- Sunward face of a folding solar panel; it carries the glass-covered cells and is bonded to a corrugated backing.
- Sixteen cell sections, each 216 × 437 mm and 150 g, lie in eight rows of two. Take x = 0 at the first row's edge, y = 0 on the centre line. Rows are 5 mm apart, but 46 mm after the second; the two columns are 18 mm apart.
- Two posts of 18 × 25 mm with rounded edges pass through at x = 460, y = ±217, turned about their own axes by about 39°, in opposite senses.
- Two cable bushes for 8 mm holes sit at x = 446, y = ±186.
- The backing supports the sheet on flats 72 mm apart, with 42 mm free between them.
- 16 a year. Launch at 6 g along x and 2 g square to the sheet, then years of sunlight.

The cells cover 1,804 × 892 mm. A 5 mm border all round gives a sheet of 1,814 × 902 mm, which comes out of one standard 2 × 1 m sheet without a seam under the glass.

Bending doesn't set the thickness. At 2 g, cells and skin press with about 50 Pa, and a 0.4 mm sheet over a 42 mm gap sees under 1 MPa. So I stay thin: 0.4 mm weighs 1.75 kg, and each further 0.1 mm adds 0.44 kg. The corrugation supplies the stiffness. 5052-H32 is a common sheet alloy that bonds and paints well.

The laser cuts everything in one pass. The posts get round 31 mm holes, which clear their corners at any angle, so their turn needs no matching. They fall within the 46 mm strip between cell rows. The bushes get 8 mm holes.

The model, in build123d:

```python
"""Panel skin. On the part, x = 0 is the sheet's edge, 5 mm before the first cell row.
SECTION_X, STRIP_X and SQUIB_LEAD count x from the panel's hinge, 26 mm before the sheet."""

import functools
import math
from build123d import *

LATCH_BUSH = 8
PANEL_L = 1814
PANEL_W = 902
PANEL_ROOT = 26
SKIN_T = 0.4
SECTION = (216, 437, 0.6)
SECTION_GAP = 5
CROSS_STRIP = 46
PANEL_MARGIN = 5
POST = (18, 25, 70)
POST_Y = 217
ADD = Mode.ADD
CUT = Mode.SUBTRACT
PLANES = {"X": Plane.YZ, "Y": Plane.XZ, "Z": Plane.XY}
piece = functools.cache


def both(v):
    return -v, v


def outline(points, r=0):
    """A polygon with corners of radius r."""
    if sum(a[0] * b[1] - a[1] * b[0] for a, b in zip(points, [*points[1:], points[0]])) < 0:
        points = points[::-1]
    with BuildSketch() as shape:
        Polygon(*points, align=None)
        if r:
            fillet(shape.vertices(), r)
    return shape.sketch


def rect(x, y, r=0):
    return outline([(x[0], y[0]), (x[1], y[0]), (x[1], y[1]), (x[0], y[1])], r)


def discs(d, at=((0, 0),)):
    with BuildSketch() as shape:
        with Locations(*at):
            Circle(d / 2)
    return shape.sketch


def push(sketch, span, axis="Z", mode=ADD):
    """Extrudes a sketch over a span of an axis. Its coordinates are (y, z) for X, (x, z) for Y and (x, y) for Z."""
    low, high = sorted(-v if axis == "Y" else v for v in span)
    base = PLANES[axis].offset(low)
    extrude([base * face for face in sketch.faces()], high - low, dir=base.z_dir, mode=mode)


def block(x, y, z, r=0, mode=ADD):
    push(rect(x, y, r), z, mode=mode)


def rod(d, span, at=((0, 0),), axis="Z", mode=ADD):
    push(discs(d, at), span, axis, mode)


def bore(d, span, at=((0, 0),), axis="Z"):
    rod(d, span, at, axis, CUT)


SECTION_X = [PANEL_ROOT + PANEL_MARGIN + k * (SECTION[0] + SECTION_GAP) + (CROSS_STRIP - SECTION_GAP) * (k > 1) for k in range(8)]
STRIP_X = SECTION_X[2] - CROSS_STRIP / 2
SQUIB_LEAD = (STRIP_X - 14, 186)


@piece
def make_panel_skin():
    with BuildPart() as part:
        block((0, PANEL_L), both(PANEL_W / 2), (0, SKIN_T))
        bore(round(math.hypot(*POST[:2])), (0, SKIN_T), [(STRIP_X - PANEL_ROOT, y) for y in both(POST_Y)])
        bore(LATCH_BUSH, (0, SKIN_T), [(SQUIB_LEAD[0] - PANEL_ROOT, y) for y in both(SQUIB_LEAD[1])])
    return part.part


result = make_panel_skin()
```
